Rear disc of a centrifugal fan wheel: it ties eleven blades to the rotor. Heights are from the disc's air side.

The rotor offers a turned seat, 90.8 mm across, from 7 to 22 mm, ending in a 0.6 mm shoulder. The wheel comes on from the rear. The seat is mostly steel and may run 100 K hotter than at assembly.

Each blade is 0.8 mm thick and has two tabs, 3.6 mm wide, at radii 67 and 74.8, standing 25° off the tangent. They come through the disc and are folded outward beneath it. The blades end at radius 80. At 3,600 rpm each blade pulls outward on this disc with 72 N.

A fixed rim, radius 44.5, stands under the wheel with its top at 4.8 mm. The gap to it must stay under 1 mm but never close. Starting torque is 0.35 N m. Coolant splashes and oil mist; wheel under 180 mm. Yearly: 20,000.

One piece of 0.8 mm stainless 304 does both jobs: a flat disc for the blades and a drawn collar for the rotor. It stands the splashes without paint.

The collar's bore is 90.7 mm, 0.1 mm tight on the seat. That stretches it to 0.1/90.8 x 200,000 = 220 MPa, which drawing has hardened it to bear. At 100 K hotter, stainless outgrows the steel by 0.04 mm, so 0.06 mm of grip remains. The collar is 22 mm high and stops at the shoulder.

The bend is 5 mm on the air side, which draws without tearing. Above it the bore runs straight, 0.85 mm outside the fixed rim.

The disc is 162 mm across, 1 mm beyond the blades. Its 22 slots are 3.8 x 1.6 mm, wider than the tabs, so that the folds have room. They are placed so that each tab bears on the outer edge, the way the blade pulls.

The part in CadQuery (millimetres):

```python
"""Back plate."""

from math import acos, degrees
import cadquery as cq

SHEET = 0.8
WHEEL_R = 81
COLLAR_H, COLLAR_BEND, COLLAR_GRIP = 22, 5, 0.1  # collar's height and press fit
BLADES, BLADE_START = 11, 7
BLADE_R, BLADE_OFFSET = 75, 32  # radius of the blade, and its centre's distance from the axis
BLADE_IN, BLADE_OUT = 58, 80  # leading and trailing edge, from the axis
TAB_AT = (67, 74.8)
SLOT_L = 3.8
PLATE_SLOT_W = 1.6  # in the back plate, where a gap stays on the inner side
WHEEL_SEAT_R = 45.4


def sweep_at(r, face=0):
    """Angle about the blade's own centre at which it crosses the wheel's radius r."""
    arm = BLADE_R + face
    return -degrees(acos((r**2 - BLADE_OFFSET**2 - arm**2) / (2 * BLADE_OFFSET * arm)))


def turn(angle):
    return cq.Location((0, 0, 0), (0, 0, 1), angle)


BLADE_MID = (sweep_at(BLADE_IN) + sweep_at(BLADE_OUT)) / 2
BLADE_FRAME = cq.Location((BLADE_OFFSET, 0, 0)) * turn(BLADE_MID + 90)
BLADE_PLACES = [turn(BLADE_START + k * 360 / BLADES) * BLADE_FRAME for k in range(BLADES)]
TABS = [turn(sweep_at(r) - BLADE_MID) * cq.Location((0, -BLADE_R, 0)) for r in TAB_AT]


def tab_slots(width, fold):
    """Each tab bears on the edge of its slot that it is folded over: the inner (1) or the outer (-1)."""
    shift = cq.Location((0, fold * (SHEET - width) / 2, 0))
    return [place * tab * shift for place in BLADE_PLACES for tab in TABS]


bore = WHEEL_SEAT_R - COLLAR_GRIP / 2
plate = (
    cq.Workplane("XZ")
    .moveTo(WHEEL_R, -SHEET)
    .lineTo(WHEEL_R, 0)
    .lineTo(bore + SHEET + COLLAR_BEND, 0)
    .tangentArcPoint((bore + SHEET, COLLAR_BEND), relative=False)
    .lineTo(bore + SHEET, COLLAR_H)
    .lineTo(bore, COLLAR_H)
    .lineTo(bore, COLLAR_BEND)
    .tangentArcPoint((bore + SHEET + COLLAR_BEND, -SHEET), relative=False)
    .close()
    .revolve(360, (0, 0, 0), (0, 1, 0))
)
slots = (
    cq.Workplane("XY")
    .pushPoints(tab_slots(PLATE_SLOT_W, -1))
    .box(SLOT_L, PLATE_SLOT_W, 4 * SHEET, combine=False)
)

result = plate.cut(slots)
```
